The catapult's rail comes apart for transport, and we need the piece that joins two lengths from inside. The rail is 50 x 50 mm square tube with 2.3 mm walls, so 45.4 mm clear inside. Take the joint face as datum.

At 17 mm either side of it, at mid-height, a stepped pin crosses your part from right to left. Its 12 mm body enters through the right wall, its shoulder stops against the inside of the left wall, and its 9 mm spigot fills that wall. M6 screws from outside pull the rail's side walls on to the pins' ends.

The butted tube ends carry the 2.4 kN of compression. Your part carries the bending as the loaded carriage passes, up to about 130 N m in the upright plane. When the buffer stops the carriage at the rail's front end, the blow also pulls the joint apart with up to 8.2 kN. That pull passes through the screws, the pins and your part. It is put together by hand at -20 °C. We need 80 a year.

A square tube inside a square tube keeps the two lengths in line and stops them twisting. I take 45 x 45 x 2 mm stock in 6063-T6, sawn to 240 mm and drilled in a jig. That leaves 0.4 mm of play in the rail, enough to slide together in the cold. It also allows each length to droop by up to 0.4 / 120, about 0.2°.

The section modulus is 4,720 mm³, so 130 N m gives 28 MPa, far below yield. The pin holes lie at mid-height, where upright bending stresses the walls least.

The buffer's blow puts 8.2 kN on each pin, 4.1 kN in each side wall. The 9 mm spigot presses on the 2 mm left wall with 4,100 / (9 x 2) = 228 MPa, about half of the 430 MPa or so at which such a hole tears in 6063-T6. The 12 mm body presses less on the right wall, with 171 MPa.

Each pin has a 12.1 mm hole in the right wall and a 9.1 mm hole in the left. The left wall therefore keeps a ledge for the shoulder, and the pin can't be pushed through. The outer edges of both ends have a 0.5 mm chamfer to lead them into the rail.

The part in CadQuery (millimetres):

```python
"""Rail sleeve.

x runs along the rail, y to the right and z up. The origin lies on the tube's axis at one end of the sleeve; the joint face is at x = -120.
"""

import cadquery as cq

LEAD_IN = 0.5
TUBE = 50
TUBE_CORNER = 1
SLEEVE, SLEEVE_WALL, SLEEVE_LENGTH = 45, 2, 240
JOINT_BOLT = 17
CORE_D = 12
CORE_SPIGOT = 9
CORE_PLAY = 0.1


def square_tube(size, wall, length, end_chamfer):
    bore = cq.Workplane("YZ").rect(size - 2 * wall, size - 2 * wall).extrude(-length)
    return (
        cq.Workplane("YZ")
        .rect(size, size)
        .extrude(-length)
        .edges("|X")
        .fillet(TUBE_CORNER)
        .faces("<X or >X")
        .edges()
        .chamfer(end_chamfer)
        .cut(bore)
    )


SLEEVE_CORES = [(-SLEEVE_LENGTH / 2 + s * JOINT_BOLT, 0) for s in (-1, 1)]


def core_seats(spots):
    """A stepped pin enters by the wide hole in the right wall, and stops on the left wall."""
    seats = cq.Workplane("XZ").pushPoints(spots)
    spigots = seats.circle((CORE_SPIGOT + CORE_PLAY) / 2).extrude(TUBE, both=True)
    cores = (
        cq.Workplane("XZ")
        .pushPoints(spots)
        .circle((CORE_D + CORE_PLAY) / 2)
        .extrude(-TUBE)
    )
    return spigots.union(cores)


sleeve = square_tube(SLEEVE, SLEEVE_WALL, SLEEVE_LENGTH, LEAD_IN).cut(core_seats(SLEEVE_CORES))

result = sleeve
```
